This is the outer skin of a driverless van's nose, above the waist. We need 200 a year, painted white.

Datum: floor level under the middle of the front axle; y runs rearward, z up. Behind it, the cargo box's front wall is at y = 240, 990 mm wide, with its roof at z = 1,533. Lower panels end at z = 630.5. Keep 3 mm seams. The face panel is 750 mm wide and 738 mm high, bowed to a 1,250 mm radius. It leans back 6.5° from y = -444, z = 547.

A 48 mm mast rises at y = 48 from a plate 160 mm wide whose top is at z = 1,550. Side cameras with 29.8 mm bodies sit at y = 138, z = 1,214. Thin leads pass at y = 138, z = 1,440 and y = -250, z = 645 on both sides. A service socket needs 44 mm on the left at y = 95, z = 990, with lid screws 128 mm above and below.

Clips and flanges bonded inside it hold it to the van's frame, so it needs no screw holes for that. Whatever it leaves open above the cargo box's roof is closed by a separate plate, bonded inside its rear edge.

People lean on it with 200 N. Sun and rain.

A skin about a metre wide and 670 mm deep is too big for an injection tool at 200 a year, so it is ABS sheet formed over one tool. So deep a draw thins the sheet; it starts thicker and is to finish at about 4 mm.

It is formed face up. The flanks narrow by 4 mm in every 100 toward the face, which is 2.3° of draft, and all corners are rounded, so it lifts off the tool.

The mast's plate lies above the roof line. A crown therefore rises to z = 1,571 over the middle, flat for 240 mm across, and falls away on both sides.

After forming, the face opening is routed 3 mm larger than the panel all round. It runs out through the lower edge, since the panel reaches below the waist. The holes follow: 50 mm for the mast, 30 mm for cameras, 12 mm for leads, and 44 mm with two of 4.5 mm for the service socket.

CAD program (FreeCAD, mm):

```python
"""Nose shell."""

import math
import FreeCAD as App
import Part
from FreeCAD import Vector

BOX_FRONT = 240
WAIST = 632
SEAM = 3  # gap between body panels
WALL = 4
NOSE_HALF, FLANK_DRAFT, TUMBLEHOME = 498, 0.04, 0.006
FACE_R, FACE_LEAN, FACE_Y, FACE_Z = 1250, 6.5, -444, 547
FACE_HALF, FACE_TOP_HALF, FACE_H, FACE_CORNER = 375, 368, 738, 62
CROWN_TOP, CROWN_FLANK = 120, 85  # half width of the crown's top, width of its flank


def face_y(z):
    return FACE_Y + (z - FACE_Z) * math.tan(math.radians(FACE_LEAN))


FACE_ROWS = [(face_y(z), z, z, 1, FACE_LEAN, 26, 72, 330, end) for z, end in ((560, 560), (600, 600), (660, 660), (900, 880), (1275, 1150), (1302, 1170))]
NOSE_ROWS = FACE_ROWS + [
    (-344, 1334, 1334, 0.98, 12, 28, 80, 332, 1192), (-304, 1368, 1369, 0.95, 20, 32, 92, 336, 1215),
    (-225, 1416, 1428, 0.88, 25, 36, 102, 343, 1245), (-130, 1468, 1514, 0.66, 28, 40, 108, 352, 1275),
    (-60, 1498, 1556, 0.48, 32, 42, 110, 360, 1295), (0, 1516, 1565, 0.34, 38, 42, 110, 368, 1312),
    (75, 1526, 1567, 0.22, 48, 42, 110, 380, 1332), (160, 1531, 1569, 0.12, 64, 40, 110, 393, 1350),
    (240, 1533, 1571, 0.07, 80, 36, 110, 405, 1366), (300, 1535, 1573, 0.06, 86, 34, 110, 416, 1380)]
SECTIONS, ACROSS, ALONG = 46, 18, 9  # sections, points across the front and along the flank
FACE = App.Placement(Vector(0, FACE_Y, FACE_Z), App.Rotation(Vector(1, 0, 0), 90 - FACE_LEAN))
HATCH_Y = 95
HATCH_Z = 990
HATCH_H = 280
HATCH_SCREWS = [(0, s * (HATCH_H / 2 - 12)) for s in (1, -1)]
SERVICE_HOLE = 44
POD_Y = 138
SIDE_CAMERA_Z = 1214
CAMERA_HOLE = 30
LEAD_HOLE = 12
LIDAR_Y = 48
MAST_D = 48
PEDESTAL_Z = 1571
INDICATOR_LEAD = (-250, 645)


def block(x0, x1, y0, y1, z0, z1):
    return Part.makeBox(x1 - x0, y1 - y0, z1 - z0, Vector(x0, y0, z0))


def rod(d, start, way, length):
    return Part.makeCylinder(d / 2, length, start, way)


def prism(wire, plane, z0, z1):
    solid = Part.Face(wire).extrude(Vector(0, 0, z1 - z0))
    return solid.transformed((plane * App.Placement(Vector(0, 0, z0), App.Rotation())).toMatrix())


def ease(t):
    t = min(max(t, 0), 1)
    return t * t * (3 - 2 * t)


def even(rows, count):
    """Rows at even steps, on curves that pass through the given ones and never overshoot them."""
    steps = [math.dist(a[:2], b[:2]) for a, b in zip(rows, rows[1:])]
    rates = [[(v - u) / h for u, v in zip(a, b)] for a, b, h in zip(rows, rows[1:], steps)]
    slopes = [rates[0], *([2 * p * q / (p + q) if p * q > 0 else 0 for p, q in zip(a, b)] for a, b in zip(rates, rates[1:])), rates[-1]]
    out = []
    for i in range(count):
        s, k = i * sum(steps) / (count - 1), 0
        while k < len(steps) - 1 and s > steps[k]:
            s, k = s - steps[k], k + 1
        t, h = s / steps[k], steps[k]
        out.append([(1 + 2 * t) * (1 - t) ** 2 * a + t * (1 - t) ** 2 * h * p + t * t * (3 - 2 * t) * b + t * t * (t - 1) * h * q
                    for a, b, p, q in zip(rows[k], rows[k + 1], slopes[k], slopes[k + 1])])
    return out


def flank(y, z, taper):
    """Half the body's width: it narrows toward the face and leans in a little above the waist."""
    ahead = BOX_FRONT - y
    return NOSE_HALF - FLANK_DRAFT * ahead - (taper - 24) * (max(ahead, 0) / 600) ** 2.5 - TUMBLEHOME * max(z - 660, 0)


def half_section(row, across, along):
    """Points from the middle of a row over the bowed front, round the corner and back along the flank."""
    y0, z0, crown, bow, lean, r, taper, y1, z1 = row
    lean = math.radians(lean)

    def front(x):
        sag = bow * (FACE_R - math.sqrt(FACE_R ** 2 - x * x))
        return Vector(x, y0 + sag * math.cos(lean), z0 - sag * math.sin(lean) + (crown - z0) * (1 - ease((x - CROWN_TOP) / CROWN_FLANK)))

    corner = front(450)
    for _ in range(6):
        corner = front(flank(corner.y, corner.z, taper))
    run = math.hypot(y1 - corner.y, z1 - corner.z)

    def side(s):
        y, z = corner.y + (y1 - corner.y) * s / run, corner.z + (z1 - corner.z) * s / run
        return Vector(flank(y, z, taper), y, z)

    def graded(length, n):
        return [r / 2 * i + (length - n * r / 2) * (i / n) ** 2 for i in range(n + 1)]

    a, b = front(corner.x - r), side(r)
    return ([front(a.x - s) for s in graded(a.x, across)[::-1]]
            + [a * (1 - t) ** 2 + corner * (2 * t * (1 - t)) + b * (t * t) for t in (0.25, 0.5, 0.75)]
            + [side(r + s) for s in graded(run - r, along)])


def skin(inset=0):
    """The solid inside the master surface, inset by a wall (or grown, if negative)."""
    halves = [half_section(row, ACROSS, ALONG) for row in even(NOSE_ROWS, SECTIONS)]
    net = [[Vector(-p.x, p.y, p.z) for p in half[:0:-1]] + half for half in halves]
    wires = []
    for j, row in enumerate(net):
        below, above = net[max(j - 1, 0)], net[min(j + 1, SECTIONS - 1)]
        chords = [(b - a).normalize() for a, b in zip(row, row[1:])]
        points = [p - (u + v).cross(hi - lo).normalize() * inset
                  for p, u, v, lo, hi in zip(row, chords[:1] + chords, chords + chords[-1:], below, above)]
        if j in (0, SECTIONS - 1):
            normal = (row[-1] - row[0]).cross(row[len(row) // 2] - row[0]).normalize()
            points = [p - normal * (p - row[0]).dot(normal) for p in points]
        curve = Part.BSplineCurve()
        curve.interpolate(Points=points, Parameters=[float(i) for i in range(len(points))])
        wires.append(Part.Wire([curve.toShape(), Part.makeLine(points[-1], points[0])]))
    return Part.makeLoft(wires, True, False, False, 8)


nose = skin()


def on_flank(side, y, z):
    """Where a level line from the side meets the master surface: a placement with z outward and x level."""
    start = Vector(side * 600, y, z)
    inside = Part.makeLine(start, Vector(0, y, z)).common(nose)
    point = min((v.Point for v in inside.Vertexes), key=lambda p: (p - start).Length)
    face = min(nose.Faces, key=lambda f: f.distToShape(Part.Vertex(point))[0])
    normal = face.normalAt(*face.Surface.parameter(point))
    level = Vector(0, 0, 1).cross(normal).normalize()
    return App.Placement(point, App.Rotation(level, normal.cross(level), normal, "ZXY"))


def through(plane, d, reach=14):
    return rod(d, plane.multVec(Vector(0, 0, reach)), plane.Rotation.multVec(Vector(0, 0, -1)), 2 * reach)


def face_outline(grow=0):
    """The face panel's edge, seen square to it."""
    low, high = Vector(FACE_HALF, 7, 0), Vector(FACE_TOP_HALF, FACE_H - 9, 0)
    along = (high - low).normalize()
    out = Vector(along.y, -along.x, 0)
    low_r = (FACE_HALF ** 2 + 7 ** 2) / (2 * 7)
    high_r = (FACE_TOP_HALF ** 2 + 9 ** 2) / (2 * 9)

    def corner(middle, radius, end):
        """Start, middle and end of a rounded corner, from the bowed edge to the straight side."""
        w = low - out * FACE_CORNER - middle
        k = w.dot(along)
        t = -k + end * math.sqrt(k * k - w.dot(w) + (radius - FACE_CORNER) ** 2)
        centre = middle + w + along * t
        bowed = (centre - middle).normalize()
        half = (bowed + out).normalize()
        return [centre + way * (FACE_CORNER + grow) for way in (bowed, half, out)]

    def flip(p):
        return Vector(-p.x, p.y, p.z)

    a, b, c = corner(Vector(0, low_r, 0), low_r, -1)
    f, e, d = corner(Vector(0, FACE_H - high_r, 0), high_r, 1)
    edges = [
        Part.Arc(flip(a), Vector(0, -grow, 0), a),
        Part.Arc(a, b, c),
        Part.LineSegment(c, d),
        Part.Arc(d, e, f),
        Part.Arc(f, Vector(0, FACE_H + grow, 0), flip(f)),
        Part.Arc(flip(f), flip(e), flip(d)),
        Part.LineSegment(flip(d), flip(c)),
        Part.Arc(flip(c), flip(b), flip(a)),
    ]
    return Part.Wire([edge.toShape() for edge in edges])


def nose_holes():
    """Holes for the side cameras, the thin leads and the mast."""
    spots = [(CAMERA_HOLE, POD_Y, SIDE_CAMERA_Z), (LEAD_HOLE, POD_Y, 1440), (LEAD_HOLE, *INDICATOR_LEAD)]
    mast = App.Placement(Vector(0, LIDAR_Y, PEDESTAL_Z - 7), App.Rotation())
    return [(on_flank(side, y, z), d) for side in (1, -1) for d, y, z in spots] + [(mast, MAST_D + 2)]


def hatch_holes():
    """Under the service lid"""
    plane = on_flank(1, HATCH_Y, HATCH_Z)
    return [(plane, SERVICE_HOLE), *((plane * App.Placement(Vector(x, y, 0), App.Rotation()), 4.5) for x, y in HATCH_SCREWS)]


shell = nose.common(block(-600, 600, -600, BOX_FRONT - SEAM, WAIST + SEAM / 2, 1700))
shell = shell.cut(skin(WALL))
shell = shell.cut(prism(face_outline(SEAM), FACE, -90, 20))
shell = shell.cut([through(plane, d) for plane, d in nose_holes() + hatch_holes()])

result = shell
Part.show(result)
```
